A gas spring helps to carry a robot's lower arm. This is its outer shell, a pressure vessel round an inner liner.

Datum: the end that sits on the closing plug.
- Plug: its spigot is 127.6 mm in diameter and 18 mm long, and its flange, 140 mm in diameter, meets the datum. The joint is permanent and must hold nitrogen.
- Liner: 433.5 mm long. It stands 6 mm inside the datum and needs 0.5 mm free at its top.
- Gland, at the open end: its flange rests on the shell's end face, followed by an M134 x 1.5 thread down to 14 mm, a 127.8 mm spigot, an O-ring 32 mm in, and at 38 mm the step above the liner. A 35 mm rod passes through its middle, in a seal.
- Working pressure: 35 bar, up to the O-ring.
- The arm passes close by: stay within 150 mm in diameter.

Exposed to dust and knocks. 120 a year.

The stack inside gives the length: 6 + 433.5 + 0.5 + 38 = 478 mm. The two spigots ask for a bore of 128 mm.

With 140 mm outside, the wall is 6 mm. Two shallow bands, 1 mm deep, run round the outside and leave 5 mm. There the hoop stress is 3.5 x 128 / (2 x 5) = 45 MPa, about an eighth of the yield point of S355. The thread leaves only 3 mm of wall, but it lies beyond the O-ring, so it carries just the gland's push: some 42 kN over 1,291 mm², or 32 MPa.

S355 precision tube suits, since it welds gas-tight to the plug. Its drawn bore can be several tenths of a millimetre off, though, and the gland's spigot has only 0.2 mm of play. So the shell starts as 140 x 8 mm tube, bored and honed to 128 H9, which also gives the O-ring a smooth seat. Apart from the bore and the bands, only the ends are worked: both are faced, one is bevelled, and the other is threaded for 19 mm. Behind the thread a relief tapers down to the bore, which leads the gland's O-ring in.

The datum end has a 45° bevel, 4 mm deep, round its outside. The plug's flange is as wide as the shell, so there is no corner for a fillet weld, and a 0.5 mm chamfer is too small a groove for a joint that holds 42 kN of gas: it would carry them over some 219 mm², at 192 MPa, over half the yield point. Filled, the bevel carries the 42 kN over some 1,709 mm², or 25 MPa. Inside it, 1.5 mm of the end face stays flat, to sit on the flange.

The model, in build123d:

```python
"""Barrel."""

from build123d import *

EDGE = 0.5
GROOVE = (4, 2.3)
BARREL_D = 140
BARREL_BORE = 128
BARREL_L = 478


def turned(*profile, edge=EDGE):
    """A body of revolution about Z through (diameter, z) points, its square outer edges chamfered."""
    points = [Vector(d / 2, z) for d, z in profile]
    turn = sum(a.cross(b).Z for a, b in zip(points, points[1:] + points[:1]))
    path = []
    for before, here, after in zip(points[-1:] + points[:-1], points, points[1:] + points[:1]):
        back, on = before - here, after - here
        outer = edge and here.X > 0 and on.cross(back).Z * turn > 0 and abs(back.dot(on)) < 1e-6 and min(back.length, on.length) > 2.5 * edge
        path += [here + back.normalized() * edge, here + on.normalized() * edge] if outer else [here]
    with BuildPart() as body:
        with BuildSketch(Plane.XZ):
            Polygon(*[(p.X, p.Y) for p in path], align=None)
        revolve(axis=Axis.Z)
    return body.part


def round_groove(d, root, z, width=GROOVE[0]):
    """The points of a groove about z in a rising outside of diameter d."""
    return (d, z - width / 2), (root, z - width / 2), (root, z + width / 2), (d, z + width / 2)


BARREL_BANDS = (34, BARREL_L - 34)
BARREL_THREAD_L = 19
WELD_BEVEL = 4  # round the datum end, filled by the weld to the plug
GLAND_THREAD = 134
GLAND_PITCH = 1.5

root, core, thread_end = BARREL_D - 2, GLAND_THREAD - GLAND_PITCH, BARREL_L - BARREL_THREAD_L
bands = [p for z in BARREL_BANDS for p in round_groove(BARREL_D, root, z, 6)]

result = turned((BARREL_BORE, 0), (BARREL_D - 2 * WELD_BEVEL, 0), (BARREL_D, WELD_BEVEL), *bands, (BARREL_D, BARREL_L), (GLAND_THREAD, BARREL_L), (GLAND_THREAD, thread_end),
              (core, thread_end), (core, thread_end - 3), (BARREL_BORE, thread_end - 8))
```
